Cover for a 51 g quadcopter's electronics; it also carries camera and antenna. 50,000 a year. Origin on the floor at the craft's centre, y to the nose, z up.

- Feet: on 4.5 mm rubber dampers at (±18.03, 0) and (0, -18.03), z = 21. M1.4 x 12 screws, heads 3.6 across, tips at z = 10.3.
- Camera mount: trunnion ends 20.4 apart on an axis along x at y = 9.6, z = 32.2, clamped by M2 screws with 3.5 heads. It tilts 10 to 35° up. A finger on it, 3.4 wide and 1.8 thick, reaches 11.2 above the axis and must be stopped at both ends. The last 1.25 of its back is bevelled by 35°, and so stands upright at full tilt.
- The lens looks forward through a 10 x 12.2 hood that reaches 6.7 ahead of the tilt axis.
- Antenna: 4.7 sleeve, lower end at y = -4.2, z = 30.5, rising rearward at 42°. Pressed in, no glue.
- Ducts: four, at (±28.57, ±28.57), 52 across the lips, tops at z = 15. Their air and their 45 mm propellers come in from above, past the cover.

The 5 W video board below needs air. Keep the top under z = 50. It must take a 2 m fall.

A cover that lands upside down should flex, so it is a 1 mm shell injection moulded in polypropylene. It tops out just under z = 46.

The shell is only about 24 mm wide, while the side dampers stand 36 mm apart. Two legs therefore bow out to feet 1.3 mm thick, which brings the screw tips to z = 10.3. The tail runs down to the third foot.

The cheeks are flat inside and 1 mm thick at the tilt axis, so the M2 screws can draw them onto the trunnions. Their holes lie across the mould's pull and need side actions. Two lugs with gussets under the roof stop the finger at 10° and 35°.

A 10.8 x 17.8 mm window lets the lens look out over the whole tilt. Four vents in the roof and one in each cheek pass air.

The antenna lies in a trough, with a hood over its lower end, and is pushed against a shoulder. The trough's sides end 1.1 mm below the antenna's axis, so it carries the sleeve but does not grip it. The hood alone grips: it is 4.5 to 4.6 mm wide inside, for a grip of 0.1 to 0.2 mm, over 2.8 mm of the sleeve at most.

The model, in CadQuery:

```python
"""Canopy."""

import math
import cadquery as cq

STACK_SQUARE = 25.5  # whoop board pattern, turned 45 degrees
POST_AT = STACK_SQUARE / math.sqrt(2)
DRAFT = 0.6
DUCT_TOP = 15
BOSS_TOP = 10.2
BOARD_Z = 12.4
BOARD_T = 1
DAMPER_FLANGE = BOARD_Z - BOSS_TOP
DAMPER_H = 2 * DAMPER_FLANGE + BOARD_T
DAMPER_TOP = BOSS_TOP + DAMPER_H
FOOT_Z, FOOT_T, FOOT_D, FOOT_HOLE = DAMPER_TOP + DAMPER_H, 1.3, 5.6, 1.6
FOOT_TOP = FOOT_Z + FOOT_T
CANOPY_WALL, CANOPY_WIDEST = 1, 8
CANOPY = [(19, 21.7, -17.6, 11.95, 2.5, 2.5), (23, 21.1, -16.5, 11.85, 2.55, 2.6), (27, 20.1, -15.2, 11.75, 2.6, 2.7), (31, 18.9, -13.7, 11.65, 2.7, 2.9),
          (35, 17.6, -11.6, 11.45, 2.8, 3.1), (38.5, 16.5, -9, 11.1, 2.9, 3.2), (41.3, 15.5, -5.9, 10.5, 3, 3.2), (43.3, 14.4, -2.5, 9.3, 3, 3.1),
          (44.6, 13.1, 0.8, 7.3, 2.9, 2.8), (45.3, 11.6, 3.7, 4.6, 2.5, 2.4), (45.6, 9.4, 6.6, 1.5, 2, 2)]
HEM = [(-1.5, 21.5, 19.8), (1.5, 21.4, 20.2), (3.6, 21, 21), (5.7, 20.2, 22.4), (7.4, 18.9, 24.7), (8.9, 17.3, 27), (10.4, 14.8, 27.9), (11.6, 11.4, 27.2), (11.8, 8, 27.6), (11.7, 3.5, 28.2)]
ARCH = [(11.8, 5, 24), (11.6, 4.9, 31), (11.4, 4.1, 35), (11, 2, 38.2), (10.3, -0.6, 39.9), (9.3, -4.2, 39.4), (8, -8, 36.8), (6.9, -10.4, 34.3), (5.7, -12.6, 31.2), (4.5, -14.8, 26.4), (3.3, -16.7, 20.8)]
WINDOW_W, WINDOW_H, WINDOW_R, WINDOW_AT, WINDOW_LEAN = 10.8, 17.8, (2.2, 4), (17.5, 34.3), 18
ROOF_VENT_AT, ROOF_VENT = (3.2, 5.1), (2.3, 9.5, 0.9)
BROW_W, BROW_FRONT, BROW_REAR, BROW_RISE = 12.6, 13.7, 4.5, 2  # a raised panel that grows out of the roof at this angle
SHOULDER_VENT = [(7.5, 0.4), (8.9, 0.4), (9.2, 7.4), (7.8, 8.1)]
CHEEK_VENT = [(11.5, 37.4), (7.3, 38.3), (4.2, 41.1), (8.6, 40.5)]  # (y, z)
TAIL_GAP = [(1.9, -19), (1.9, -16), (2.4, -13), (5.2, -4.9)]
LEG = [(10.9, 5.1, 12.2, 28.6, 27.1, 34, 28.3), (12.3, 5.6, 10.5, 26.8, 25.8, 30.2, 27.1), (13.6, 5.9, 9.2, 24.7, 24.5, 27.2, 25.9), (15, 4.2, 7.8, 22.5, 23.3, 24.1, 24.7),
       (16.4, 1.2, 6.1, 21.3, 22.1, 22.5, 23.5), (18, 0.6, 4.2, 21.1, 21.4, 22.2, 22.7), (19.4, 0.4, 2.3, 21.1, 21.1, 22.2, 22.2)]
LEG_ROUND = 0.35
CHEEK_IN, CHEEK_OUT, TILT_HOLE, TILT_SEAT = 10.2, 11.2, 2.2, 3.8
CHEEKS_TO, TROUGH_TO, HOLDER_WALL, TROUGH_T, HOLDER_GRIP = 2.8, 9, 1, 1.3, 0.2  # the first two along the antenna
HANGER_T, HANGER_LEAN, SADDLE_FRONT = 1.5, 0.14, -10.6
HANGER_REAR = TAIL_GAP[-1][1] - 0.02 - HANGER_LEAN
PIVOT_Y = 9.6
PIVOT_Z = 32.2
TILT_RANGE = (10, 35)
TRUNNION_D = 4
FINGER_W, FINGER_T, FINGER_TOP, FINGER_FACE, LUG_T = 3.4, 1.8, 11.2, 1.25, 0.8  # meets a lug under the roof at each end of the tilt
ANTENNA_TIP, ANTENNA_RISE, ANTENNA_L = (-22, 46.6), 42, 24
SLEEVE_D = 4.7


def polar(r, angle):
    return r * math.cos(math.radians(angle)), r * math.sin(math.radians(angle))


def both_sides(half):
    """A closed outline from the points of its right half, bottom to top."""
    return [*half, *[(-x, y) for x, y in reversed(half)]]


def tilted(angle, up=0, back=0):
    """(y, z) of a point of the camera when it looks up by this angle."""
    c, s = polar(1, angle)
    return PIVOT_Y - back * c - up * s, PIVOT_Z - back * s + up * c


def half_space(origin, way):
    """All that lies on this side of a plane."""
    return cq.Workplane(cq.Plane(origin=origin, xDir=(1, 0, 0), normal=way)).rect(200, 200).extrude(100)


def canopy_section(row, inset):
    """The outline of the canopy at one height, or of the room that lies this far inside it."""
    z, front, rear, half, full_front, full_rear = row
    (z0, front0, rear0, half0, *_), top = CANOPY[0], CANOPY[-1][0]
    middle, points = (front0 + rear0) / 2, []
    for k in range(8, 32):
        c, s = polar(1, 15 * k)
        full, reach = (full_front, front - CANOPY_WIDEST) if c > 0 else (full_rear, CANOPY_WIDEST - rear)
        out = (abs(s) ** full + abs(c) ** full) ** (-1 / full)
        x, y = half * s * out, CANOPY_WIDEST + reach * c * out
        points.append(cq.Vector(x * (1 - inset / half0), middle + (y - middle) * (1 - inset / (front0 - middle)), z0 + (z - z0) * (1 - inset / (top - z0))))
    return cq.Wire.assembleEdges([cq.Edge.makeSpline(points, periodic=True, parameters=[float(k) for k in range(25)])])


def canopy_body(inset=0):
    return cq.Workplane(obj=cq.Solid.makeLoft([canopy_section(row, inset) for row in CANOPY]))


def below_edge(edge, apex, way):
    """All that lies under an edge of the canopy, fanning out from a point inside, so that the cut stands square to the wall."""
    apex, way = cq.Vector(*apex), cq.Vector(*way).normalized()

    def outline(depth):
        def cast(point):
            ray = cq.Vector(*point) - apex
            return apex + ray * (depth / ray.dot(way))
        floor = [cast((*point[:2], DUCT_TOP)) for point in (edge[-1], edge[0])]
        lengths = [0.0, *[sum(math.dist(*pair) for pair in zip(edge, edge[1:k + 1])) / 10 for k in range(1, len(edge))]]
        rim = cq.Edge.makeSpline([cast(point) for point in edge], parameters=lengths)
        return cq.Wire.assembleEdges([rim, *cq.Wire.makePolygon([rim.endPoint(), *floor, rim.startPoint()]).Edges()])

    return cq.Workplane(obj=cq.Solid.makeLoft([outline(2), outline(24)], True))


def leg_section(row):
    x, y0, y1, under0, under1, top0, top1 = row
    points = [(y0, under0), (y1, under1), (y1 - 0.08, top1), (y0 + 0.08, top0)]
    section = cq.Wire.makePolygon([cq.Vector(x, y, z) for y, z in points], close=True)
    return section.fillet2D(LEG_ROUND, sorted(section.Vertices(), key=lambda v: v.Center().y)[1:3])


def canopy_window():
    outline = (
        cq.Sketch()
        .rect(WINDOW_W, WINDOW_H)
        .vertices(">Y").fillet(WINDOW_R[0]).reset()
        .vertices("<Y").fillet(WINDOW_R[1]).reset()
    )
    plane = cq.Plane(origin=(0, *WINDOW_AT), xDir=(-1, 0, 0), normal=(0, *polar(1, WINDOW_LEAN)))
    return cq.Workplane(plane).placeSketch(outline).extrude(3.5, both=True)


def tail_gap():
    return (
        cq.Workplane("XY", origin=(0, 0, FOOT_TOP))
        .polyline(both_sides(TAIL_GAP)).close()
        .extrude(CANOPY[-1][0] - FOOT_TOP)
        .edges("|Z and >Y").fillet(1.2)
    )


def cheek_openings():
    """The vent, and the tilt screw's hole and seat, in the right cheek."""
    vent = (
        cq.Sketch()
        .arc(*CHEEK_VENT[:3])
        .arc(*CHEEK_VENT[2:], CHEEK_VENT[0])
        .assemble()
        .vertices().fillet(0.45).reset()
    )
    hole = cq.Workplane("YZ", origin=(CHEEK_IN - 2, PIVOT_Y, PIVOT_Z)).circle(TILT_HOLE / 2).extrude(6)
    seat = cq.Workplane("YZ", origin=(CHEEK_OUT, PIVOT_Y, PIVOT_Z)).circle(TILT_SEAT / 2).extrude(CHEEK_IN + 4 - CHEEK_OUT)
    return cq.Workplane("YZ", origin=(CHEEK_IN - 2, 0, 0)).placeSketch(vent).extrude(6).union(hole).union(seat)


def canopy_room():
    """The inside of the canopy, flat at the cheeks, with the two lugs that end the tilt left standing."""
    lugs = [(1, TILT_RANGE[0], tilted(TILT_RANGE[0], FINGER_TOP - 1.5 * FINGER_FACE, -FINGER_T / 2)), (-1, DRAFT, tilted(TILT_RANGE[1], FINGER_TOP - FINGER_FACE, FINGER_T / 2))]
    spread = 2 * 12 * math.tan(math.radians(DRAFT))
    flat = (
        cq.Workplane("XY", origin=(CHEEK_IN + 1.03, PIVOT_Y, PIVOT_Z - 3))
        .rect(2, TRUNNION_D + 1)
        .workplane(offset=12)
        .rect(2 + spread, TRUNNION_D + 1 + spread)
        .loft(ruled=True)
    )
    room = canopy_body(CANOPY_WALL).cut(flat).cut(flat.mirror("YZ"))
    for way, lean, (y, z) in lugs:
        lug = cq.Workplane("XY", origin=(0, 0, z))
        for rise in (0, 6):
            face, draft = y - way * rise * math.tan(math.radians(lean)), rise * math.tan(math.radians(DRAFT))
            half = [(FINGER_W / 2 + draft, at) for at in sorted((face, y + way * (LUG_T + draft)))]
            lug = lug.workplane(offset=rise).polyline(both_sides(half)).close()
        gusset = (  # behind the lug
            cq.Workplane("YZ")
            .polyline([(y + way * LUG_T / 2, z + 0.1), (y + way * (LUG_T / 2 + 6), z + 6), (y + way * LUG_T / 2, z + 6)]).close()
            .extrude(LUG_T / 2, both=True)
        )
        room = room.cut(lug.loft()).cut(gusset)
    return room


def brow():
    roof = canopy_body().rotate((0, BROW_REAR, CANOPY[-1][0]), (1, BROW_REAR, CANOPY[-1][0]), BROW_RISE)
    return (
        cq.Workplane("XY", origin=(0, BROW_FRONT / 2, WINDOW_AT[1] + WINDOW_H / 3))
        .rect(BROW_W, BROW_FRONT)
        .extrude(10)
        .edges("|Z").fillet(1)
        .intersect(roof)
    )


def antenna_plane(along=0):
    """Square to the antenna, this far from its lower end."""
    way = cq.Vector(0, *polar(1, 180 - ANTENNA_RISE))
    return cq.Plane(origin=cq.Vector(0, *ANTENNA_TIP) - way * (ANTENNA_L - along), xDir=(1, 0, 0), normal=way)


def antenna_holder():
    """A hood on a hanger under the front edge of the tail gap, and a trough that runs from it to a saddle between the tail's struts."""
    bore, low, top = (SLEEVE_D - HOLDER_GRIP) / 2, antenna_plane().origin.z + 1.6, CANOPY[-1][0]
    outside, floor = bore + HOLDER_WALL, -bore - TROUGH_T

    def bed(half):
        return (
            cq.Workplane(antenna_plane())
            .polyline(both_sides([(half + 0.05, floor), (half, -bore / 2)])).close()
            .extrude(TROUGH_TO)
        )

    under_hood = (  # open downward; what it leaves of the trough's end is the shoulder
        cq.Workplane(antenna_plane())
        .polyline(both_sides([(bore + 0.15, 2 * floor), (bore + 0.01, bore)])).close()
        .extrude(TROUGH_TO, both=True)
        .intersect(half_space((0, HANGER_REAR, 0), (0, 1, 0)))
    )
    saddle = bed(2 * bore).intersect(half_space((0, SADDLE_FRONT, low), (0, *polar(1, 180 + DRAFT))))
    cheeks = (  # the cheeks of the hood
        cq.Workplane(antenna_plane(CHEEKS_TO))
        .polyline(both_sides([(outside - 0.1, floor), (outside, outside)])).close()
        .extrude(-CHEEKS_TO - HOLDER_WALL)
        .intersect(half_space((0, HANGER_REAR + HANGER_T - 0.05, 0), (0, -1, 0)))
    )
    hanger = (
        cq.Workplane("XY", origin=(0, HANGER_REAR + HANGER_T / 2, low))
        .rect(2 * outside + 0.1, HANGER_T)
        .workplane(offset=top - low)
        .center(0, HANGER_LEAN)
        .rect(2 * (outside + HANGER_LEAN) + 0.1, HANGER_T)
        .loft()
    )
    channel = (
        cq.Workplane(antenna_plane())
        .moveTo(bore, 0)
        .lineTo(bore, bore)
        .lineTo(-bore, bore)
        .lineTo(-bore, 0)
        .threePointArc((0, -bore), (bore, 0))
        .close()
        .extrude(TROUGH_TO)
    )
    return (
        cheeks.union(hanger)
        .union(bed(bore))
        .union(saddle)
        .intersect(canopy_body(0.15))
        .cut(channel)
        .cut(under_hood)
    )


def flank_cuts():
    """What is cut away under the hem and the arch, on both sides."""
    hem, arch = below_edge(HEM, (0, 8, 24), (1, 1, 0)), below_edge(ARCH, (0, 2, 28), (1, -1, 0))
    return hem, hem.mirror("YZ"), arch, arch.mirror("YZ")


def roof_vents():
    shoulder = (
        cq.Workplane("XY", origin=(0, 0, 40))
        .polyline(SHOULDER_VENT).close()
        .extrude(10)
        .edges("|Z").fillet(0.5)
    )
    width, length, corner = ROOF_VENT
    vents = (
        cq.Workplane("XY", origin=(*ROOF_VENT_AT, 40))
        .rect(width, length)
        .extrude(10)
        .edges("|Z").fillet(corner)
        .union(shoulder)
    )
    return vents.union(vents.mirror("YZ"))


def make_canopy():
    feet = [polar(POST_AT, angle) for angle in (180, 270, 360)]
    leg = cq.Workplane(obj=cq.Solid.makeLoft([leg_section(row) for row in LEG]))

    canopy = canopy_body().union(brow()).cut(canopy_room())
    for cut in (*flank_cuts(), canopy_window(), tail_gap()):
        canopy = canopy.cut(cut)
    # the tail ends in its foot
    canopy = canopy.cut(cq.Workplane("XY", origin=(0, -POST_AT, FOOT_Z + 0.2)).rect(4 * FOOT_D, 2 * FOOT_D).extrude(-FOOT_D))
    canopy = canopy.cut(roof_vents())
    canopy = canopy.union(leg).union(leg.mirror("YZ")).union(antenna_holder())

    # the rear foot widens to the two struts of the tail
    rear_foot = (
        cq.Workplane("XY", origin=(0, -POST_AT, FOOT_Z))
        .polyline(both_sides([(FOOT_D / 2 - 0.1, -0.4), (FOOT_D / 2 + 0.35, 2.1)])).close()
        .extrude(FOOT_T - 0.05)
    )
    at_feet = cq.Workplane("XY", origin=(0, 0, FOOT_Z)).pushPoints(feet)
    canopy = canopy.union(rear_foot).union(at_feet.circle(FOOT_D / 2).extrude(FOOT_T))
    holes = cq.Workplane("XY", origin=(0, 0, FOOT_Z)).pushPoints(feet).circle(FOOT_HOLE / 2).extrude(2 * FOOT_T, both=True)
    canopy = canopy.cut(holes)
    for x, y in feet:  # seats for the screw heads
        canopy = canopy.cut(cq.Workplane(obj=cq.Solid.makeCone(1.85, 1.95, 2.5, cq.Vector(x, y, FOOT_TOP))))

    openings = cheek_openings()
    return canopy.cut(openings).cut(openings.mirror("YZ"))


result = make_canopy()
```
